This part holds a servo motor's rear bearing and encoder; heights run from its encoder face inward. The frame, 60 mm square with its corners recessed from 20.25 to clear the motor's M4 mounting bolts, starts at 4.5 with a 54 mm bore and M3 threads at (16.5, 26.2) and its quarter turns; a sliding 28 x 8 mm bearing starts at 4, on a 2 mm spring pack round an 8 mm shaft; the potted winding starts at 8.7 outside radius 17.8 and at 11.6 from there in to radius 15.6, and resin over live joints, 26 mm wide toward -x, at 7.2, or 7.7 beyond radius 25.2. The encoder brings M3 screws at (-14.5, 25.25) and its quarter turns, M2 screws at (0, ±20.5) and (16.3, ±9.7), 2.5 mm dowels at (13.1, ±11.2), 1.8 mm pegs at radius 21.5, 50 and 235 degrees, and 0.8 mm solder tails at x = 19.8, y = -5.1 to 5.1; it bears 144 N sideways, 122 N from springs and water jets at 120 C; 50,000 are needed yearly.

The many holes and the bearing seat need one stiff piece, so I die-cast it in aluminium A380 and turn the spigot and seat in one chucking, which keeps them concentric.

The plate is 4.5 mm thick, and the bearing hub reaches up to 10.8 mm inside the motor, so the bearing adds little length. A 2 mm floor under the seat backs the spring pack; its 8.6 mm hole clears the shaft end. O-ring grooves 0.8 mm deep seal the spigot and steady the sliding bearing in its seat.

On the -x side the spigot is cut back by 0.9 mm over a width of 30 mm, to a height of 7.2. That leaves 0.5 mm to the resin and still 0.85 mm of metal above the O-ring groove. A pocket 1.5 mm deep clears the solder tails. The dowel holes are 0.02 mm under size for a press fit.

The part in build123d (millimetres):

```python
"""Rear bracket."""

from functools import cache
from math import cos, radians, sin, tan
from build123d import *

SQUARE = 60
RECESS_AT, RECESS_R, LOBE_R = 20.25, 4.5, 3  # corner recesses that clear the bolts
TIE_AT = (16.5, 26.2)  # end shield screws, in a pinwheel
M3 = 3
M3_CLEAR = 3.4
M2 = 2
CAST_DRAFT = 2
CORE_DRAFT = 4
LEAD_IN = 0.4
SEAL_W = 1.3
SEAL_DEPTH = 0.8
SPIGOT_PLAY = 0.03  # 0.01 to 0.05 within the limits
REAR_BEARING = (12, 28, 8, 17.1)  # 6001
SEAT_PLAY = 0.01
BRACKET_T = 4.5
WEB_T, FLOOR_T, FLOOR_HOLE = 4, 2, 8.6
REAR_SPIGOT_L, REAR_SPIGOT_R, REAR_SEAL_Z = 3.6, 24.5, 5.7
SPIGOT_RELIEF_W, SPIGOT_RELIEF_DEPTH = 30, 0.9  # under the power cores; it stays above the O-ring's groove
SPIGOT_BEVEL_R = 25.4  # from here inward the relief falls away from the cores' joints at 45 degrees
SPIGOT_RELIEF_Z = BRACKET_T + REAR_SPIGOT_L - SPIGOT_RELIEF_DEPTH
REAR_HUB_R, REAR_HUB_H, REAR_CREEP_Z = 16.5, 10.8, 8
PIN_POCKET = (4.6, 13, 1.5)  # under the pin strip
REAR_REGISTER = 54
CORE_PAD_R = 22.9
DETECTOR_SCREWS = [(16.3, -9.7), (16.3, 9.7)]
DETECTOR_DOWELS = [(13.1, -11.2), (13.1, 11.2)]
DOWEL_D = 2.5
DOWEL_DEPTH = 2.5
DOWEL_GRIP = 0.02
DOWEL_PILOT = (2.4, DOWEL_DEPTH + 0.6)  # drilled ahead of the undersize reamer
STRIP_X = 19.8
HOLDER_SCREWS = [(0, -20.5), (0, 20.5)]
HOLDER_PEG_R = 21.5
HOLDER_PEG_ANGLES = (50, 235)
HOLDER_PEG_HOLE, HOLDER_PEG_DEPTH = 2, 2.4
COVER_SCREW_AT = (-14.5, 25.25)
UP = (Align.CENTER, Align.CENTER, Align.MIN)


def polar(r, angle):
    return r * cos(radians(angle)), r * sin(radians(angle))


def pinwheel(x, y):
    """A point and its copies at each quarter turn."""
    return [(x, y), (-y, x), (-x, -y), (y, -x)]


def lean(height, angle):
    """How far a drafted wall moves over its height."""
    return height * tan(radians(angle))


def section(points):
    """The half section of a round piece, from (radius, height) corners."""
    with BuildSketch(Plane.XZ) as half:
        Polygon(*points, align=None)
    return half.sketch


def blind_hole(d, depth):
    """A drilled hole's room, from z = 0 down to its full depth, with the drill's point."""
    return section([(0, 0), (d / 2, 0), (d / 2, -depth), (0, -depth - 0.18 * d)])


@cache
def drilled_hole(d, depth):
    with BuildPart() as hole:
        revolve(blind_hole(d, depth))
    return hole.part


def body_outline(inset=0.0):
    """The section that frame, bracket and cover share: a square with recessed corners."""
    with BuildSketch() as outline:
        Rectangle(SQUARE - 2 * inset, SQUARE - 2 * inset)
        with Locations(pinwheel(*[RECESS_AT - inset + SQUARE / 4] * 2)):
            RectangleRounded(SQUARE / 2, SQUARE / 2, RECESS_R + inset, mode=Mode.SUBTRACT)
        fillet([v for v in outline.vertices() if max(abs(v.X), abs(v.Y)) > SQUARE / 2 - inset - 0.01], LOBE_R - inset)
    return outline.sketch


def bracket_pocket():
    """The cored ring between the rear bearing hub and the spigot."""
    with BuildSketch(Plane.XZ) as pocket:
        depth = REAR_HUB_H - WEB_T
        Polygon((REAR_HUB_R, REAR_HUB_H), (REAR_HUB_R + lean(depth, CORE_DRAFT), WEB_T), (REAR_SPIGOT_R - lean(depth, CORE_DRAFT), WEB_T),
                (REAR_SPIGOT_R, REAR_HUB_H), align=None)
        fillet(pocket.vertices().group_by(Axis.Y)[0], 1)
    return pocket.sketch


def window_sector(points, width):
    """The stretch of a ring on the -x side. It has this width at z = 0, and its ends slope at 45 degrees."""
    with BuildPart() as sector:
        revolve(section(points))
        with BuildSketch(Plane.YZ):
            Polygon((0, -width / 2), (width, width / 2), (-width, width / 2), align=None)
        extrude(amount=-SQUARE, mode=Mode.INTERSECT)
    return sector.part


def spigot_relief():
    """The room that the rear spigot leaves for the potted power cores, from its floor."""
    bevel = SPIGOT_BEVEL_R - CORE_PAD_R
    return window_sector([(CORE_PAD_R, -bevel), (SPIGOT_BEVEL_R, 0), (SQUARE / 2, 0), (SQUARE / 2, REAR_SPIGOT_L), (CORE_PAD_R, REAR_SPIGOT_L)], SPIGOT_RELIEF_W)


def pin_pocket():
    with BuildSketch(Plane.XY.offset(PIN_POCKET[2])) as pocket:
        with Locations((STRIP_X, 0)):
            RectangleRounded(*PIN_POCKET[:2], 1.5)
    return pocket.sketch


HOLDER_PEGS = [polar(HOLDER_PEG_R, a) for a in HOLDER_PEG_ANGLES]

seat = (REAR_BEARING[1] + SEAT_PLAY) / 2
spigot, spigot_end = (REAR_REGISTER - SPIGOT_PLAY) / 2, BRACKET_T + REAR_SPIGOT_L
middle = (REAR_HUB_R + REAR_SPIGOT_R) / 2
with BuildPart() as bracket:
    extrude(Plane.XY.offset(BRACKET_T) * body_outline(), -BRACKET_T, taper=CAST_DRAFT)
    revolve(section([(0, BRACKET_T), (spigot, BRACKET_T), (spigot, spigot_end - LEAD_IN), (spigot - LEAD_IN, spigot_end),
                     (middle, spigot_end), (middle, REAR_HUB_H), (0, REAR_HUB_H)]))
    revolve(bracket_pocket(), mode=Mode.SUBTRACT)
    with Locations((0, 0, SPIGOT_RELIEF_Z)):
        add(spigot_relief(), mode=Mode.SUBTRACT)
    revolve(section([(0, 0), (FLOOR_HOLE / 2, 0), (FLOOR_HOLE / 2, FLOOR_T), (seat, FLOOR_T), (seat, REAR_HUB_H - LEAD_IN),
                     (seat + LEAD_IN, REAR_HUB_H), (0, REAR_HUB_H)]), mode=Mode.SUBTRACT)
    with BuildSketch(Plane.XZ):
        with Locations((REAR_REGISTER / 2, REAR_SEAL_Z), (REAR_BEARING[1] / 2, REAR_CREEP_Z)):
            Rectangle(2 * SEAL_DEPTH, SEAL_W)
    revolve(mode=Mode.SUBTRACT)
    extrude(pin_pocket(), -PIN_POCKET[2], taper=-2 * CORE_DRAFT, mode=Mode.SUBTRACT)
    for d, places in ((M3_CLEAR, pinwheel(*TIE_AT)), (M3, pinwheel(*COVER_SCREW_AT)), (M2, HOLDER_SCREWS + DETECTOR_SCREWS)):
        with Locations(places):
            Hole(d / 2)
    with Locations(HOLDER_PEGS):
        Cylinder(HOLDER_PEG_HOLE / 2, HOLDER_PEG_DEPTH, align=UP, mode=Mode.SUBTRACT)
    with Locations(DETECTOR_DOWELS):
        Cylinder((DOWEL_D - DOWEL_GRIP) / 2, DOWEL_DEPTH, align=UP, mode=Mode.SUBTRACT)
        add(drilled_hole(*DOWEL_PILOT), rotation=(180, 0, 0), mode=Mode.SUBTRACT)

result = bracket.part
```
